- Joins a wheel's head plate to the frame of a 270 kg robot, at any of its four corners.
- Datum: the ground under the head plate's middle; x outward, y along the robot.
- Head plate: top face 322 up, four M8 screws at (±46, ±30).
- The two front wheels are castors: their tyres meet the ground 60 from the datum, on any side.
- Frame: 40 mm slotted profiles, undersides 398 up, along the lines y = ±80. They end at x −3 and x 2. M6 slot nuts can sit at x −123, −78 and −13.
- A cover's spacer meets it on the side toward the robot's end, 58 from the datum. Its M6 screw comes in along y at x −18, 370 up.
- Worst load: 1,330 N upward with the robot on two wheels, and 660 N sideways at the ground.
- Mud, stones, water. 40 a year.

There are 76 mm to bridge between frame and wheel. I fold a hat from 5 mm S235: a floor for the wheel's four screws, two upright sides, and flanges that lie under the profiles. One laser-cut blank replaces a weldment.

Six M6 screws hold the flanges. The inner pair matters most. A side force of 660 N at the ground tips the mount with 660 × 0.398 = 263 Nm about the profiles' ends. A castor trails the way that this force points, so its 1,330 N press up 63 outside those ends and add 84 Nm. Over a lever of 120 the 347 Nm put about 1.45 kN on each of the two inner screws, which is why the flanges reach in so far.

The floor spans 111 between the sides. The 1,330 N alone bend it with about 30 MPa. The tipping weighs more: at the floor it is 660 × 0.322 + 1,330 × 0.06 = 292 Nm, which is 1.59 kN at each of the four screws. With a quarter of the upward load the worst two places carry 1.92 kN each, 25.5 from a side. On half the floor's length, 68, that bends it with about 173 MPa; S235 yields at 235.

Both sides are tapped M6 for the cover's screw. Turned half round, the same piece then serves left and right corners.

The part in build123d (millimetres):

```python
"""Wheel mount."""

from build123d import *

CUT = Mode.SUBTRACT
X, Y, Z = Vector(1, 0, 0), Vector(0, 1, 0), Vector(0, 0, 1)
SIDES = (1, -1)
CLEAR = {2: 2.4, 2.2: 2.7, 2.5: 2.9, 2.9: 3.4, 3: 3.4, 4: 4.5, 4.2: 4.8, 5: 5.5, 6: 6.6, 8: 9}  # clearance holes


def square_to(axis, level):
    """The sketch plane across an axis. Its coordinates are y, z across x; x, z across y; x, y across z."""
    return {"x": Plane.YZ.offset(level), "y": Plane.XZ.offset(-level), "z": Plane.XY.offset(level)}[axis]


def at(point, way=Z, across=None):
    """A place whose z points along way."""
    way = Vector(way)
    return Location(Plane(point, x_dir=across or (Y if abs(way.X) > 0.9 else X - way * (X.dot(way) / way.dot(way))), z_dir=way))


def outline(corners):
    """A face from corners (u, v), or (u, v, radius) where one is rounded."""
    with BuildSketch(mode=Mode.PRIVATE) as sketch:
        area = sum(a[0] * b[1] - b[0] * a[1] for a, b in zip(corners, [*corners[1:], corners[0]]))
        Polygon(*[c[:2] for c in (corners if area > 0 else corners[::-1])], align=None)
        for radius in sorted({c[2] for c in corners if c[2:] and c[2]}):
            spots = [Vector(c[:2]) for c in corners if c[2:] and c[2] == radius]
            fillet([v for v in sketch.vertices() if any((Vector(v) - s).length < 1e-4 for s in spots)], radius)
    return sketch.sketch


def mirrored(half):
    """A whole outline from its half on the side of +u."""
    return [*half, *[(-c[0], *c[1:]) for c in half[::-1] if c[0]]]


def slab(axis, shape, start, end, mode=Mode.ADD, edge=0):
    """Extrudes corners or a sketch along an axis; edge breaks both rims."""
    face = square_to(axis, min(start, end)) * (outline(shape) if isinstance(shape, list) else shape)
    way = {"x": X, "y": Y, "z": Z}[axis]
    solid = extrude(face, abs(end - start), dir=way, mode=Mode.PRIVATE).solid()
    if edge:
        solid = solid.chamfer(edge, None, [e for f in solid.faces().filter_by(Axis((0, 0, 0), way)) for e in f.outer_wire().edges()])
    add(solid, mode=mode)


def turned(profile, places=(Location(),), mode=Mode.ADD):
    """Revolves a profile of (radius, height) about the z of each place."""
    solid = Solid.revolve((Plane.XZ * outline(profile)).face(), 360, Axis.Z)
    add([solid.moved(place) for place in places], mode=mode)


def bore(places, *steps, lead=0):
    """Sinks a stepped hole, (diameter, depth) by (diameter, depth), against the z of each place."""
    r = steps[0][0] / 2
    profile, top = ([(0, 0), (r + lead, 0)], -lead) if lead else ([(0, 0)], 0)
    for d, depth in steps:
        profile += [(d / 2, top), (d / 2, -depth)]
        top = -depth
    turned([*profile, (0, top)], places, CUT)


def spots(points, level=0, way=Z):
    return [at((u, v, level), way) for u, v in points]


DECK_Z, SHEET_T = 440, 2
POST_X = 380
CHASSIS_Z = DECK_Z - SHEET_T - 20
TRACK = 916
HAT_T, HAT_LOW, HAT_BOLTS = 5, 322, [(x, s * 80) for x in (-123, POST_X - TRACK / 2, -13) for s in SIDES]
HAT_REACH = -138  # the inner end of its flanges, 15 beyond the inner screws
FORK_BOLTS = [(s * 46, t * 30) for s in SIDES for t in SIDES]
WING_SCREW, HAT_HALF = (440, 370), 58
MOUNT_TAPS = [at((WING_SCREW[0] - TRACK / 2, s * HAT_HALF, WING_SCREW[1]), Y * s) for s in SIDES]


def folded(middle, thick):
    """The section of a sheet along its middle line; each bend has an inside radius of one thickness."""
    ways = [(Vector(b) - Vector(a)).normalized() for a, b in zip(middle, middle[1:])]
    sides = []
    for s in SIDES:
        corners = []
        for spot, a, b in zip(middle, [ways[0], *ways], [*ways, ways[-1]]):
            mitre, turn = Z.cross(a + b) / (1 + a.dot(b)), a.cross(b).Z
            p = Vector(spot) + mitre * (s * thick / 2)
            corners.append((p.X, p.Y, 0 if abs(turn) < 1e-6 else thick if turn * s > 0 else 2 * thick))
        sides.append(corners)
    return sides[0] + sides[1][::-1]


top, half = CHASSIS_Z - 20 - HAT_T / 2, HAT_HALF - HAT_T / 2
low = HAT_LOW + HAT_T / 2
with BuildPart() as part:
    slab("x", folded(mirrored([(98, top), (half, top), (half, low)]), HAT_T), HAT_REACH, 68)
    slab("y", [(-68, low - 5), (-68, low + 18), (HAT_REACH, top - 25), (HAT_REACH, low - 5)], -100, 100, CUT)
    slab("y", [(68, low + 18), (32, top - 20), (32, top + 5), (68, top + 5)], -100, 100, CUT)
    bore(spots(HAT_BOLTS, top + HAT_T / 2), (CLEAR[6], HAT_T))
    bore(spots(FORK_BOLTS, HAT_LOW + HAT_T), (CLEAR[8], HAT_T))
    bore(MOUNT_TAPS, (6, HAT_T))

result = part.part
```
